This cheek covers the right side of a foam dart blaster's stock and ties two lengths of its 20 mm thick core together across their seam. From the top of that seam, four 2.9 mm thread-forming screws go into the core: one 29.5 mm ahead and 45 mm down, and three behind at (11.5, 11), (24.5, 61.5) and (75.5, 11) mm back and down. The front cheek ends on a line that drops along the seam to 34.5 mm down, runs forward to 31 mm ahead, then slopes down and forward. The rear cheek begins 96 mm back at the top edge and 100 mm back below it, steps forward to 54.5 mm at 52 mm down, then slopes down and forward too. A hand and a face rest against the outside. The shop needs 200 a year.

The cheek has to bridge the seam, so its lower front reaches forward over the front length of core and takes one screw there, while the other three hold the length behind. A straight edge along the seam would leave the joint to the core alone.

It is printed in PLA with the flat inner face on the bed, which gives a true face against the core. It is 9 mm thick. The outer edges along the stock's top and belly are rounded to 7 mm for hand and face, while the edges toward the other cheeks stay square and keep 0.2 mm back from the seam line, so that prints with a little scatter still fit.

The screw seats are 6.2 mm wide and 3.3 mm deep from the flat outer face, which leaves 5.7 mm of plastic under each head. Below a crease along the belly the outside falls away by 2.5 degrees. At the screw 61.5 mm down, 17.5 mm below the crease, this takes 0.76 mm off the seat and leaves it 2.54 mm deep, so a pan head 2.4 mm high lies 0.14 mm below the surface. A seat 3 mm deep would keep only 2.24 mm there, and the head would stand 0.16 mm proud where a hand rests.

The part in CadQuery (millimetres):

```python
"""Middle panel right.

The top of the core's seam is at (-169, -32.5). x runs forward, y up, and z outward from
the stock's middle plane, so the inner face lies at z = 10.
"""

import cadquery as cq

SEAM = 0.2
CORE = 10
SIDE = 19
SCREW_CLEAR = 3.2
SCREW_SINK = 6.2
DEEP_HEAD = 3.3  # sinks a head 2.4 high even where the belly falls away
STOCK_TOP = [(-52, 12), (-52.5, -15.5, 6), (-135, -43.5, 4), (-166, -32.5, 30), (-345, -32.5)]
STOCK_PANEL = [*STOCK_TOP, (-345, -144), (-132, -94.5, 8), (-125.5, -82, 5), (-27.5, -46.5, 8), (4, 12)]
PANEL_SEAMS = [[(-166, -25), (-168.5, -67, 14), (-138, -67, 14), (-117, -100)],
               [(-261, -25), (-269, -40, 15), (-269, -84.5, 14), (-223.5, -84.5, 14), (-197, -125)]]
PANEL_TIPS = [(-166.4, -32.3), (-126.8, -84.7), (-264.7, -32.3), (-205.6, -111.8)]  # where the seams meet the outline
BELLY_AT, BELLY_TILT, BELLY_SLOPE = (-228, -84), 13, 2.5  # below this crease the panels fall away
STOCK_SCREWS = [(-180.5, -43.5), (-139.5, -77.5), (-193.5, -94), (-244.5, -43.5)]


def outline(corners):
    """A closed outline with its corners rounded."""
    face = cq.Face.makeFromWires(cq.Wire.makePolygon([cq.Vector(*c[:2]) for c in corners], close=True))
    for x, y, *radius in corners:
        if radius:
            corner = min(face.Vertices(), key=lambda v: (v.Center() - cq.Vector(x, y)).Length)
            face = face.fillet2D(radius[0], [corner])
    return cq.Workplane("XY").add(face.outerWire()).toPending()


def behind(seam):
    """All that lies toward the butt from a seam."""
    return outline([*seam, (-400, -170), (-400, -20)])


# The space between the two seams, with its sharp tips rounded, as a nozzle draws them
between = (
    outline(STOCK_PANEL).offset2D(SEAM).extrude(SIDE)
    .intersect(behind(PANEL_SEAMS[0]).offset2D(-SEAM).extrude(SIDE))
    .cut(behind(PANEL_SEAMS[1]).offset2D(SEAM).extrude(SIDE))
)
tips = [
    between.edges("|Z").edges(cq.selectors.NearestToPointSelector((x, y, SIDE / 2))).val()
    for x, y in PANEL_TIPS
]
between = between.newObject(tips).fillet(1.5)

belly = (
    cq.Workplane("XY")
    .box(500, 200, 10, centered=(True, True, False))
    .rotate((0, 0, 0), (1, 0, 0), BELLY_SLOPE)
    .rotate((0, 0, 0), (0, 0, 1), BELLY_TILT)
    .translate((*BELLY_AT, SIDE))
)

cheek = (
    outline(STOCK_PANEL)
    .extrude(SIDE - CORE)
    .translate((0, 0, CORE))
    .faces(">Z").edges().fillet(7)
    .intersect(between)
    .cut(belly)
)

result = (
    cheek.copyWorkplane(cq.Workplane("XY", origin=(0, 0, SIDE)))
    .pushPoints(STOCK_SCREWS)
    .cboreHole(SCREW_CLEAR, SCREW_SINK, DEEP_HEAD)
)
```
